Central body of a six-rotor spraying drone; everything else hangs on it. Datum: its centre in the arms' plane, z up, nose to -y.

- Arms: six 30 mm tubes, every 60 degrees from +x, inner ends at radius 107. Caps 36 x 53 mm hold them, each with four M4 screws on 23 x 42, centred at radius 144 on the two side arms and 127 on the others.
- Load: each rotor lifts up to 117 N at radius 703.5.
- Legs: flanges under the floor at z -48; 3.9 mm tapping screws at x ±88 and ±104, y ±46 and ±84.
- Circuit board, 146 mm across: four M4 points at radius 62, at 30, 150, 210 and 330 degrees, z -36.
- Camera mount at y -153.6: M3 at x ±20, z -3.
- Two boxes under the floor: M3 at x ±29.5 and ±53.5, y -78.
- A lid closes the top; the rotors' leads leave inside the arms, the camera's through its mount, the others through the floor.
- Spray, sun, rinsing. 3,000 a year.

Six arms each bring up to 117 x 0.6 = 70 N m to their inner ends, so the body is first a ring that passes moments round, and then a box.

I mould it in PA6-GF30 as a tub, 248 x 306 mm in plan, with 3 mm walls. Above the arms' plane their draft thins them, to 2.4 mm at z 26 and 2 mm at z 39. A twelve-sided rib stands on the floor and rises to 7 mm below the arms' plane. At its foot it is 4 mm thick, and 5.4 mm under the arms. Webs tie it to the wall, with 1.5 mm radii at their feet.

The corner arms lie in pedestals inside the wall. The side arms' caps sit further out, so their beds stand outside it on two gussets each.

The cap screws pull on headed brass inserts melted in from below. Lift draws their heads against the bosses, not out of them.

The rim arches from z 26 to z 39 over the side arms, which leaves 24 mm of wall above their holes. The arm holes are bored in a jig after moulding, so all six line up.

CAD program (CadQuery, mm):

```python
"""Body."""

import math
import cadquery as cq

ARMS = (1, 2, 3, 4, 5, 6)
SIDE_ARMS = (1, 4)
CORNER_ARMS = (2, 3, 5, 6)
DRAFT = 1
M3_CLEAR, M4_CLEAR = 3.4, 4.5
TAPPING_PILOT = 3.2
BODY_PLAN = ((45, 153), (110, 115.5), (124, 60))  # one quarter
BODY_CORNER_R, BODY_WALL, BODY_DEPTH, BODY_EDGE_R = 14, 3, 48, 6
BODY_DRAFT, RIM_DRAFT = 2, 0.7
RIM_Z, ARCH_Z = 26, 39  # the rim arches over the side arms
ARCH_FROM, ARCH_TO = 55, 112
RIB_T, RIB_TOP, RIB_CORNER, RIB_DRAFT = 4, -7, (109.8, 26), 0.6  # a twelve-sided rib carries the arms' moments round the body
ARM_RIB_T, RIB_PAD, ROOT_FILLET = 5.4, (1.8, 34), BODY_WALL / 2  # the rib is thicker under the arms, and rounded where it meets floor, webs and wall
BUTTRESS, BUTTRESS_Y, BUTTRESS_FOOT = (5, 12), 31.5, -43  # on the wall, at both sides of each corner arm
NOSE_PAD_Y, NOSE_PAD = -153.6, (72, 46)
CAMERA_SCREW_X, CAMERA_LEAD_D = 20, 12
NOSE_HOLES = ((-CAMERA_SCREW_X, M3_CLEAR), (0, CAMERA_LEAD_D), (CAMERA_SCREW_X, M3_CLEAR))
BOARD_Z = -36
BOARD_POST_R = 62
BOARD_POST_ANGLES = (30, 150, 210, 330)
MAIN_GROMMET_AT, SIDE_GROMMET_AT = (0, 54), (94, 24)
GROMMET, MAIN_GROMMET = (20, 15, 23), (25, 19, 29)  # hole, bore, flange
TUBE_D = 30
INNER_TUBE_R = 107
CORNER_CLAMP_R, SIDE_CLAMP_R = 127, 144
CLAMP_L = 36
CLAMP_W = 53
CLAMP_T = 3.5
CLAMP_WALL = 3
CLAMP_SCREWS = (23, 42)
CLAMP_BOSS_D = 10.6
CLAMP_BOSS_Z = -16
CLAMP_INSERT = (5.6, 8, 7.1, 0.8)  # hole, length, head, head height: the head lies under the boss, so the arm's lift can't draw it out
BOOT_R = 154.4
CAMERA_Z = -3
BOX_X = 41.5
BOX_Y = -55
BOX_HOLES = ((-12, -23), (12, -23))
LEG_TOP_X = 110
LEG_Y = 65
FLANGE_SCREW_X, FLANGE_SCREW_Y = (-22, -6), 19
X_WAY, Y_WAY = "YZ", "ZX"


def sin(angle):
    return math.sin(math.radians(angle))


def cos(angle):
    return math.cos(math.radians(angle))


def tan(angle):
    return math.tan(math.radians(angle))


def grid(x_pitch, y_pitch):
    return [(i * x_pitch / 2, j * y_pitch / 2) for i in (-1, 1) for j in (-1, 1)]


def peg(d, start, end, way="XY", draft=0):
    """A round boss or hole, d across at start, that narrows toward end by its draft."""
    length = abs(end - start)
    foot, axis = cq.Vector(0, 0, start), cq.Vector(0, 0, end - start)
    if draft:
        solid = cq.Solid.makeCone(d / 2, d / 2 - length * tan(draft), length, foot, axis)
    else:
        solid = cq.Solid.makeCylinder(d / 2, length, foot, axis)
    return cq.Workplane(obj=solid.moved(cq.Plane.named(way).location))


def outline(points, radius=0):
    """A flat polygon with rounded corners."""
    face = cq.Face.makeFromWires(cq.Wire.makePolygon([cq.Vector(x, y, 0) for x, y in points], close=True))
    return face.fillet2D(radius, face.Vertices()) if radius else face


def oblong(width, length, radius=0, x=0, y=0):
    return outline([(x + i * width / 2, y + j * length / 2) for i, j in ((-1, -1), (1, -1), (1, 1), (-1, 1))], radius)


def slab(face, start, end, way="XY", draft=0):
    """Extrudes a flat outline from start to end along the normal of way; it narrows toward end by its draft."""
    solid = cq.Solid.extrudeLinear(face, cq.Vector(0, 0, end - start), draft)
    return cq.Workplane(obj=solid.moved(cq.Plane.named(way).location * cq.Location((0, 0, start))))


def at(places, part):
    """Copies of a part, one at each of the places."""
    return cq.Workplane("XY").pushPoints(places).eachpoint(lambda place: part.val().moved(place))


def creases(part):
    """The edges of a solid at which its faces meet at an angle."""
    solid, found = part.val(), []
    for edge in solid.Edges():
        if edge.Length() > 0.001:
            middle = edge.positionAt(0.5)
            normals = [face.normalAt(middle) for face in edge.ancestors(solid, "Face").Faces()]
            if len(normals) == 2 and math.degrees(normals[0].getAngle(normals[1])) > 3:
                found.append(edge)
    return found


def arm_angle(arm):
    return 60 * (arm - 1)


def turn(angle):
    return cq.Location((0, 0, 0), (0, 0, 1), angle)


def clamp_place(arm):
    """The side clamps sit outside the wall and are turned end for end."""
    side = arm in SIDE_ARMS
    return turn(arm_angle(arm)) * cq.Location((SIDE_CLAMP_R if side else CORNER_CLAMP_R, 0, 0)) * turn(180 * side)


def body_plan(inset=0):
    half = [(x, -y) for x, y in BODY_PLAN] + list(BODY_PLAN[::-1])
    face = outline(half + [(-x, -y) for x, y in half], BODY_CORNER_R)
    return cq.Face.makeFromWires(face.outerWire().offset2D(-inset)[0]) if inset else face


def under_rim():
    """All that lies below the rim's line."""
    line = [(-400, RIM_Z), (-ARCH_TO, RIM_Z), (-ARCH_FROM, ARCH_Z), (ARCH_FROM, ARCH_Z), (ARCH_TO, RIM_Z), (400, RIM_Z)]
    return slab(outline(line + [(400, -200), (-400, -200)]), -400, 400, X_WAY)


BOARD_POSTS = [(BOARD_POST_R * cos(a), BOARD_POST_R * sin(a)) for a in BOARD_POST_ANGLES]
BOX_SCREWS = [(side * BOX_X + x, BOX_Y + y) for side in (-1, 1) for x, y in BOX_HOLES]
SOCKET_SCREWS = [(i * (LEG_TOP_X + x), j * LEG_Y + k * FLANGE_SCREW_Y) for i in (1, -1) for j in (-1, 1) for x in FLANGE_SCREW_X for k in (-1, 1)]
GROMMETS = [SIDE_GROMMET_AT, (-SIDE_GROMMET_AT[0], SIDE_GROMMET_AT[1])]
PEDESTAL = (CLAMP_L, CLAMP_W + 2)


def pedestal_pocket():
    """The hollow under a corner arm's saddle, open to the underside."""
    pocket = slab(oblong(PEDESTAL[0] - 4, PEDESTAL[1] - 4, 3), -BODY_DEPTH - 1, -CLAMP_T, draft=DRAFT)
    pocket = pocket.cut(peg(TUBE_D + 2 * CLAMP_WALL, -CLAMP_L, CLAMP_L, X_WAY))
    edges = [edge for edge in creases(pocket) if edge.positionAt(0.5).z > -BODY_DEPTH]
    pocket = pocket.newObject(edges).fillet(ROOT_FILLET)
    return pocket.cut(at(grid(*CLAMP_SCREWS), peg(CLAMP_BOSS_D, 0, CLAMP_BOSS_Z, draft=DRAFT)))


def rib_plan(under, between):
    """A twelve-sided outline, by the distances of its sides from the centre: under the arms, and between them."""
    half = (between - under * cos(30)) / sin(30)
    corners = [(arm_angle(arm), y) for arm in ARMS for y in (-half, half)]
    return outline([(under * cos(a) - y * sin(a), under * sin(a) + y * cos(a)) for a, y in corners])


def body_ribs():
    """The twelve-sided rib, the pedestals of the corner arms, and the webs that tie both to the wall."""
    foot, (rib_x, rib_y) = BODY_WALL - BODY_DEPTH - 0.5, RIB_CORNER
    between, lean = rib_x * cos(30) + rib_y * sin(30), (RIB_TOP - foot) * tan(RIB_DRAFT)
    web, pedestal, pad, half = RIB_T - 0.4, PEDESTAL[0] / 2 + 0.8, RIB_PAD[0], RIB_PAD[1] / 2
    web_places = [turn(arm_angle(arm)) * cq.Location((0, y, 0)) for arm in SIDE_ARMS for y in (-rib_y, rib_y)]
    pad_places = [turn(arm_angle(arm)) * cq.Location((rib_x - ARM_RIB_T / 2, 0, 0)) for arm in CORNER_ARMS]
    clamp_places = [clamp_place(arm) for arm in CORNER_ARMS]
    pad_plan = outline([(-pad, -half), (pad, -half - 4 * pad), (pad, half + 4 * pad), (-pad, half)])
    return (
        slab(rib_plan(rib_x + ARM_RIB_T / 2, between + RIB_T / 2), foot, RIB_TOP, draft=RIB_DRAFT)
        .cut(slab(rib_plan(rib_x - ARM_RIB_T / 2 + lean, between - RIB_T / 2 + lean), RIB_TOP, foot, draft=RIB_DRAFT))
        .union(at(web_places, slab(oblong(50, web, x=rib_x + 24), foot, -0.5, draft=RIB_DRAFT)))  # webs of a side arm
        .union(at(pad_places, slab(pad_plan, foot, RIB_TOP, draft=RIB_DRAFT)))  # pad under the tube's notch
        .union(at(clamp_places, slab(oblong(60, PEDESTAL[1] + 1.6, x=30 - pedestal), foot, 0, draft=DRAFT)))  # pedestal, run out through the wall
        .cut(at(clamp_places, slab(oblong(40, 2 * rib_y - web + 1.2, x=20 + PEDESTAL[0] / 2), 0, foot, draft=DRAFT)))  # room between its webs
        .intersect(slab(body_plan(BODY_WALL / 2), 0, foot, draft=BODY_DRAFT))
    )


def make_bay():
    """The hollow of the body, with the ribs left standing in it."""
    bay = slab(body_plan(BODY_WALL), 0, BODY_WALL - BODY_DEPTH, draft=BODY_DRAFT)
    bay = bay.faces("<Z").edges().fillet(BODY_EDGE_R - BODY_WALL).cut(body_ribs())
    edges = [edge for edge in creases(bay) if edge.positionAt(0.5).z < RIB_TOP - 1]
    bay = bay.newObject(edges).fillet(ROOT_FILLET)
    return bay.union(slab(body_plan(BODY_WALL - 45 * tan(RIM_DRAFT)), 45, 0, draft=RIM_DRAFT))


def make_outrigger():
    """The saddle of a side arm, with two gussets."""
    wall_x, rib_y = BODY_PLAN[2][0], RIB_CORNER[1]
    tip, barrel_r = SIDE_CLAMP_R + CLAMP_L / 2, TUBE_D / 2 + CLAMP_WALL
    barrel = (
        cq.Workplane("YZ", origin=(wall_x - 2, 0, 0))
        .moveTo(-barrel_r, 0)
        .threePointArc((0, -barrel_r), (barrel_r, 0))
        .close()
        .extrude(tip - 0.5 - (wall_x - 2))
    )
    plate = outline([(wall_x - 2, -CLAMP_W / 2), (tip, -CLAMP_W / 2), (tip, CLAMP_W / 2), (wall_x - 2, CLAMP_W / 2)])
    gusset = slab(oblong(tip - wall_x + 2, RIB_T + 0.4, x=(tip + wall_x) / 2 - 2), 0, -42, draft=RIB_DRAFT)
    gusset = gusset.cut(slab(outline([(wall_x - 5, -42), (tip, -15), (tip, -50), (wall_x - 5, -50)]), -30, 30, "XZ"))
    screws = [(SIDE_CLAMP_R + x, y) for x, y in grid(*CLAMP_SCREWS)]
    return (
        barrel.union(slab(plate, 0, -CLAMP_T, draft=DRAFT))
        .union(at([(0, -rib_y + 0.5), (0, rib_y - 0.5)], gusset))
        .cut(at(screws, peg(CLAMP_INSERT[2] + 1.4, -42, CLAMP_BOSS_Z, draft=DRAFT)))
        .union(at(screws, peg(CLAMP_BOSS_D, -1, CLAMP_BOSS_Z, draft=DRAFT)))
    )


def make_seat():
    """The tube's bed in the saddle of a side arm."""
    wall_x = BODY_PLAN[2][0]
    wall = cq.Plane(origin=(wall_x + 0.1, 0, 0), xDir=(0, 1, 0), normal=(cos(DRAFT), 0, sin(DRAFT)))
    return (
        peg(TUBE_D, wall_x - 2, 180, X_WAY)
        .intersect(cq.Workplane(wall).rect(100, 100).extrude(100))
        .cut(cq.Workplane("XY").box(200, 40, 20, centered=(False, True, False)))
    )


def make_body():
    floor = BODY_WALL - BODY_DEPTH
    wall_x = BODY_PLAN[2][0]
    side_turns = [turn(arm_angle(arm)) for arm in SIDE_ARMS]
    corner_turns = [turn(arm_angle(arm)) for arm in CORNER_ARMS]
    corner_clamps = [clamp_place(arm) for arm in CORNER_ARMS]
    clamp_screws = [clamp_place(arm) * cq.Location((x, y, 0)) for arm in ARMS for x, y in grid(*CLAMP_SCREWS)]
    buttress_places = [place * cq.Location((BOOT_R, side * BUTTRESS_Y, 0)) for place in corner_turns for side in (-1, 1)]
    tie_x = 2 * LEG_TOP_X + sum(FLANGE_SCREW_X)
    tie_places = grid(tie_x, 2 * (LEG_Y - FLANGE_SCREW_Y)) + grid(tie_x, 2 * (LEG_Y + FLANGE_SCREW_Y))

    buttress = slab(oblong(2 * BUTTRESS[0], BUTTRESS[1], 4, x=-BUTTRESS[0] / 2), 0, BUTTRESS_FOOT, draft=BODY_DRAFT)
    buttress = buttress.faces("<Z").edges().fillet(1.5)

    body = slab(body_plan(), 0, -BODY_DEPTH, draft=BODY_DRAFT)
    body = body.faces("<Z").edges().fillet(BODY_EDGE_R)
    body = body.union(at(side_turns, make_outrigger()))
    roots = [
        edge
        for edge in creases(body)
        if abs(abs(edge.positionAt(0.5).x) - wall_x) < 1 and -35 < edge.positionAt(0.5).z < -1
    ]
    body = body.newObject(roots).fillet(ROOT_FILLET)
    body = (
        body.union(slab(body_plan(), 0, ARCH_Z + 3, draft=RIM_DRAFT))
        .union(at(buttress_places, buttress))
        .cut(make_bay())
        .intersect(under_rim())
        .cut(at(corner_clamps, peg(TUBE_D, -PEDESTAL[0] / 2 - 4, 0, X_WAY)))
    )
    body = (
        body.union(at([turn(arm_angle(arm)) for arm in ARMS], slab(oblong(7, 3.4, x=INNER_TUBE_R - 0.5), floor - 1, -13.2, draft=DRAFT)))  # the tube's stop
        .union(at(tie_places, slab(oblong(37, RIB_T), floor - 0.1, floor + 12, draft=DRAFT)))  # ties the leg's bosses to rib and wall
        .union(at(SOCKET_SCREWS, peg(9, floor - 1, floor + 13, draft=DRAFT)))
        .union(at(BOARD_POSTS, peg(10.4, floor - 1, BOARD_Z, draft=DRAFT)))
        .cut(at(BOARD_POSTS, peg(5, BOARD_Z, floor)))
    )
    body = (
        body.cut(at(corner_clamps, pedestal_pocket()))
        .cut(at(side_turns, peg(TUBE_D, INNER_TUBE_R, wall_x + 1, X_WAY)))
        .cut(at(side_turns, make_seat()))
        .cut(at(corner_turns, peg(TUBE_D, INNER_TUBE_R, 180, X_WAY)))
        .cut(at(clamp_screws, peg(M4_CLEAR, 0, CLAMP_BOSS_Z, draft=RIB_DRAFT)))
        .cut(at(clamp_screws, peg(CLAMP_INSERT[0], CLAMP_BOSS_Z, CLAMP_BOSS_Z + CLAMP_INSERT[1] + 1)))
        .cut(at(SOCKET_SCREWS, peg(TAPPING_PILOT, -BODY_DEPTH, 13.5 - BODY_DEPTH, draft=0.6)))
        .cut(at(BOX_SCREWS, peg(M3_CLEAR, -BODY_DEPTH, floor)))
        .cut(at(GROMMETS, peg(GROMMET[0], -BODY_DEPTH, floor)))
        .cut(at([MAIN_GROMMET_AT], peg(MAIN_GROMMET[0], -BODY_DEPTH, floor)))
    )
    body = body.union(slab(oblong(*NOSE_PAD, 6), -NOSE_PAD_Y - 2.4, -NOSE_PAD_Y, "XZ", draft=5))
    for x, d in NOSE_HOLES:
        body = body.cut(peg(d, NOSE_PAD_Y, NOSE_PAD_Y + 6, Y_WAY).translate((x, 0, CAMERA_Z)))
    return body


result = make_body()
```
